- Job: carries a soft hollow two-finger beak on an air gripper and feeds it. The beak is changed by hand, so it must push on, seal and stay.
- Datum: the beak's root face, 18.6 by 16 mm, which rests against this piece.
- The beak is silicone of 50 Shore A. Its port is 8.4 mm in diameter and 8 deep, with a groove 11 mm in diameter from 5.0 to 5.8 mm below the datum. A chamber follows, down to 13.8 mm.
- Above sits a sleeve with an M5 x 0.8 thread down to 6.7 mm from its face, after a 5.2 mm mouth 1.5 deep for a 3.5 x 1 O-ring. Another part begins 7.0 mm in.
- The joint to the sleeve is tightened to 1 N m. At most 4 mm of height is free between sleeve and beak.
- Air -85 to +100 kPa, -20 to 110 °C; 2,000 needed a year.

Rubber seals best when stretched, so the stem is 10 mm in an 8.4 mm port, 19 percent over. A bead of 10.7 mm on the stem adds a line of higher pressure. Below it an 11.8 mm flange snaps into the groove and holds against the 8 N with which 100 kPa pushes the beak off. One cone, 30 degrees to the axis, starts at 8.0 mm, so it enters the port freely and opens it up to the flange.

I turn the piece from 12 mm brass hexagon bar and nickel plate it. The hexagon is left 3 mm high: spanner flats, stop for the beak and shoulder for the thread in one.

The M5 stud is 6.5 mm long and stops half a millimetre short of the part inside the sleeve. Its 3.6 mm relief holds the O-ring. Round the 2 mm air bore that leaves 7 mm²; 1 N m pulls with about 1,000 N, or 142 MPa; with the thread's twist it is about 180, against some 300 for half-hard bar.

The model, in OpenSCAD:

```openscad
// Hex nozzle.

$fn = 96;
eps = 0.01;

air_bore = 2;
m5 = 5;
stud_length = 6.5;
relief_d = 3.6;
relief_length = 1.5;
stud_chamfer = 0.6;
edge_break = 0.2;
hex_bevel = 30;
flat_port_d = 8.4;
flat_groove_z = -5;
flat_stem_d = 10;  // the stem stretches the beak's port by about a fifth
flat_flange_d = 11.8;
// the sealing bead on the hex nozzle's stem, clear of the swelling chamber
bead_z = -1.8;
bead_height = 0.35;
bead_land = 0.5;
flange_land = 0.6;
nose_angle = 30;
nose_play = 0.4;
thin_hex = 12;
thin_hex_d = 13.6;
thin_hex_height = 3;

// A solid about Z from [diameter, z] corners, closed along the axis.
module turned(outline) {
    rotate_extrude()
        polygon([
            for (p = outline) [p[0] / 2, p[1]],
            [0, outline[len(outline) - 1][1]],
            [0, outline[0][1]]
        ]);
}

// Hexagon bar from z upward, with its corners bevelled at both ends and turned down to a diameter.
module hexagon(flats, z, height, corner_d) {
    face_d = flats - edge_break;
    drop = (corner_d - face_d) / 2 * tan(hex_bevel);
    intersection() {
        translate([0, 0, z])
            cylinder(r = flats / 2 / cos(30), h = height, $fn = 6);
        turned([
            [face_d, z],
            [corner_d, z + drop],
            [corner_d, z + height - drop],
            [face_d, z + height]
        ]);
    }
}

// An M5 stud on a shoulder, from its relief to its tip.
function stud_outline(shoulder) = [
    [relief_d, shoulder],
    [relief_d, shoulder + relief_length],
    [m5, shoulder + relief_length],
    [m5, shoulder + stud_length - stud_chamfer],
    [m5 - 2 * stud_chamfer, shoulder + stud_length]
];

bead_d = flat_stem_d + 2 * bead_height;
bead_foot = bead_z - bead_land - bead_height / tan(nose_angle);
nose_d = flat_port_d - nose_play;
under = flat_groove_z - flange_land;
nose_z = under - (flat_flange_d - nose_d) / 2 / tan(nose_angle);

// The part of a nozzle that lies in the rubber, from its nose up: cone, flange and stem.
flat_barb = [
    [nose_d, nose_z],
    [flat_flange_d, under],
    [flat_flange_d, flat_groove_z - edge_break],
    [flat_flange_d - 2 * edge_break, flat_groove_z],
    [flat_stem_d, flat_groove_z],
    [flat_stem_d, bead_foot],
    [bead_d, bead_z - bead_land],
    [bead_d, bead_z - edge_break],
    [bead_d - 2 * edge_break, bead_z],
    [flat_stem_d, bead_z],
    [flat_stem_d, 0]
];

difference() {
    union() {
        hexagon(thin_hex, 0, thin_hex_height, thin_hex_d);
        turned(stud_outline(thin_hex_height));
        turned(flat_barb);
    }
    translate([0, 0, nose_z - eps])
        cylinder(d = air_bore, h = thin_hex_height + stud_length - nose_z + 2 * eps);
}
```
